This closes one end of a robot carriage's box and props its top plate close to the column's bolts.

Datum: the column's axis and the deck's upper face. The top plate's underside lies at 610 mm. A cross wall has its outer face at 190 mm from the axis and is 770 mm wide. The column's M16 screws come through the top plate at 420 mm from the axis, 90 mm to either side, and must stay clear. Deck, top plate and wall are joined by welding.

At one end a cable chain arrives, centred 421.5 mm above the deck and 60 mm off the axis. Its bracket has four screws on a 140 mm square and an inside of 176 × 80 mm. It hangs on with about 0.5 kN. One drawing must serve both ends. 50 a year.

Flat panels would need corner welds, so a single sheet is folded twice by 45°. It has a flat of about 300 mm between the bends, at 400 mm from the axis, and two wings that run back to the cross wall. The flat stands under the top plate, 12 mm inside the M16 screws. The wings spread the load over the deck and brace the flat.

The material is mild steel, 10 mm thick, bent to a 15 mm inner radius. Ten millimetres also gives the chain bracket's M8 screws a full thread without nuts behind. The wings end 0.1 mm short of the wall and about 22 mm inside its edge, which leaves room for a fillet weld.

A 140 × 80 mm window with rounded corners lets the cables in. Both pieces get it, so at the far end it stays open and unused: the price of a single drawing.

The model, in CadQuery:

```python
"""Carriage flank."""

import math
import cadquery as cq

SEAM = 0.1  # between plates that are welded
FACING = 2  # milled off a seat after welding
BEAM_H = 250
FOOT_T = 20
TIE_TOP = 220
PAD_T = 22
BLOCK_H = 60
TRAY_Y = 60
TRAY_T = 3
CHAIN_WIDTH, CHAIN_HEIGHT, CHAIN_RADIUS = 200, 94, 260
CHAIN_HOLES = [(-70, -70), (70, -70), (-70, 70), (70, 70)]
CHAIN_WALL = 6
CHAIN_PLAY = 0.5
BEAM_TOP = FOOT_T + BEAM_H
RAIL_Z = BEAM_TOP + PAD_T
PLATE_T = 25  # decks, flanges and bearing plates
WEB_X = 170
WEB_T = 20
FLANK_X, FLANK_FLAT, FLANK_T = 400, 160, 10
BEND_RADIUS = 1.5 * FLANK_T
CARRIAGE_TOP = 1010
DECK_Z = RAIL_Z + BLOCK_H - FACING
DECK_TOP = DECK_Z + PLATE_T
WEB_H = CARRIAGE_TOP - PLATE_T - DECK_TOP

# From the tray to the centre of the loop.
CHAIN_RISE = CHAIN_WALL + CHAIN_PLAY + CHAIN_HEIGHT / 2 + CHAIN_RADIUS
CHAIN_Z = TIE_TOP + TRAY_T + CHAIN_RISE
CHAIN_TOP = CHAIN_Z + CHAIN_RADIUS


def make_carriage_flank():
    skew = FLANK_T * math.cos(math.radians(45))
    root = WEB_X + WEB_T + skew + SEAM
    half = FLANK_FLAT + FLANK_X - root
    inner_flat = FLANK_FLAT - FLANK_T * math.tan(math.radians(22.5))
    plan = [
        (root, -half),
        (FLANK_X, -FLANK_FLAT),
        (FLANK_X, FLANK_FLAT),
        (root, half),
        (root - skew, half - skew),
        (FLANK_X - FLANK_T, inner_flat),
        (FLANK_X - FLANK_T, -inner_flat),
        (root - skew, -half + skew),
    ]
    flank = cq.Workplane("XY").polyline(plan).close().extrude(WEB_H)
    # the bends, inside and outside
    flank = flank.edges("|Z and >>X[-2]").fillet(BEND_RADIUS)
    flank = flank.edges("|Z and >>X[-1]").fillet(BEND_RADIUS + FLANK_T)

    inlet = cq.Workplane(
        cq.Plane(origin=(FLANK_X, -TRAY_Y, CHAIN_TOP - DECK_TOP), xDir=(0, 1, 0), normal=(1, 0, 0))
    )
    window = cq.Sketch().rect(CHAIN_WIDTH - 60, CHAIN_HEIGHT - 14).vertices().fillet(15)
    flank = flank.cut(inlet.placeSketch(window).extrude(-FLANK_T))
    flank = flank.cut(inlet.pushPoints(CHAIN_HOLES).circle(8 / 2).extrude(-FLANK_T))
    return flank


result = make_carriage_flank()
```
